A brush skirt seals a suction chamber against a building's facade and has to follow it when the robot rides over 25 mm cover caps. Design the frame that carries the brush. Heights are from the lower end of the chamber's neck, plus away from the facade, mm.

- Neck: 212 × 218 outside, corner radius 20, straight up to 37. A pile strip 2.5 thick lies round its lowest 6.
- The frame slides on the neck, 26 toward the facade and 2 back, where it stops on the neck's end.
- Brush: a rubber-backed ring, 212 × 218 inside and 224 × 230 outside, bonded on at −5.
- Four shoulder screws, 8 mm with M6 ends, at (±93, ±60) from the neck's centre, guide it. Springs 10.2 across round them press with 13 N in all, and with 6 N at full travel.
- It must stay light, seal at full travel and resist rain.
- 40 a year.

The springs press with 13 N, and with 6 N at full travel, so this frame must be light and must not jam. I print it in PA12 as a thin sleeve on a flat rim.

The sleeve is 2 mm thick and clears the neck by the pile strip's 2.5 mm. It rises to 33 mm. At full travel its top is still at 7 mm, over the strip. After the 2 mm of return travel it ends at 35 mm, just short of where the neck stops being straight. A small bevel inside the upper edge leads it over the pile.

The rim is 3 mm thick, from −5 to −2 mm, so it meets the neck after 2 mm. It reaches out to 224 × 230 mm, the full width of the brush's back, and inward under the neck's wall.

Four eyes, 16 mm wide, reach in from the sides. Each screw's shoulder clamps on a 6.2 mm hole, and the spring stands on the same eye.

The part in build123d (millimetres):

```python
"""Skirt frame. It floats on the chamber's neck. Springs and the suction keep its brush on the wall when the wheels ride up.
Here z points away from the facade; the neck's lower end is at z = 43, and its centre at x = 0, y = 34."""

import math
from build123d import *

QUARTERS = ((1, 1), (-1, 1), (-1, -1), (1, -1))
CHAMBER = (212, 218)
CHAMBER_R = 20
CHAMBER_T = 2.5
CHAMBER_LEAN = 34
NECK_SEAL = (6, 2.5)
FRAME_Z, FRAME_RIM, FRAME_TOP, FRAME_T = 38, (6, 3), 76, 2
ROD_THREAD = (6, 11)
RODS_AT = (93, 60)
ROD_EYE = (16, 4, 8.6)


def pad(centre, w, h, r, z, plane=Plane.XY):
    with BuildSketch(plane.offset(z)) as sketch:
        with Locations(centre):
            RectangleRounded(w, h, r) if r else Rectangle(w, h)
    return sketch.sketch


def chamber_mouth(z, grow=0):
    return pad((0, CHAMBER_LEAN), CHAMBER[0] + 2 * grow, CHAMBER[1] + 2 * grow, CHAMBER_R + grow, z)


ROD_POINTS = [(sx * RODS_AT[0], CHAMBER_LEAN + sy * RODS_AT[1]) for sx, sy in QUARTERS]


def mouth_ring(z, inner, outer):
    with BuildSketch(Plane.XY.offset(z)) as band:
        add(chamber_mouth(0, outer))
        add(chamber_mouth(0, inner), mode=Mode.SUBTRACT)
    return band.sketch


def rod_lugs(z, hole):
    """An eye for each guide rod, reaching in from the side walls."""
    with BuildSketch(Plane.XY.offset(z)) as lugs:
        with Locations(*[(math.copysign(CHAMBER[0] / 2, x), y) for x, y in ROD_POINTS]):
            SlotCenterToCenter(CHAMBER[0] - 2 * RODS_AT[0], ROD_EYE[0])
        add(chamber_mouth(0, -CHAMBER_T / 2), mode=Mode.INTERSECT)
        with Locations(*ROD_POINTS):
            Circle(hole / 2, mode=Mode.SUBTRACT)
    return lugs.sketch


wide, thick = FRAME_RIM
with BuildPart() as frame:
    extrude(mouth_ring(FRAME_Z, -CHAMBER_T, wide), thick)
    extrude(mouth_ring(FRAME_Z, NECK_SEAL[1], NECK_SEAL[1] + FRAME_T), FRAME_TOP - FRAME_Z)
    extrude(rod_lugs(FRAME_Z, ROD_THREAD[0] + 0.2), thick)
    loft([chamber_mouth(FRAME_TOP - 2, NECK_SEAL[1]), chamber_mouth(FRAME_TOP, NECK_SEAL[1] + 1)], ruled=True, mode=Mode.SUBTRACT)

result = frame.part
```
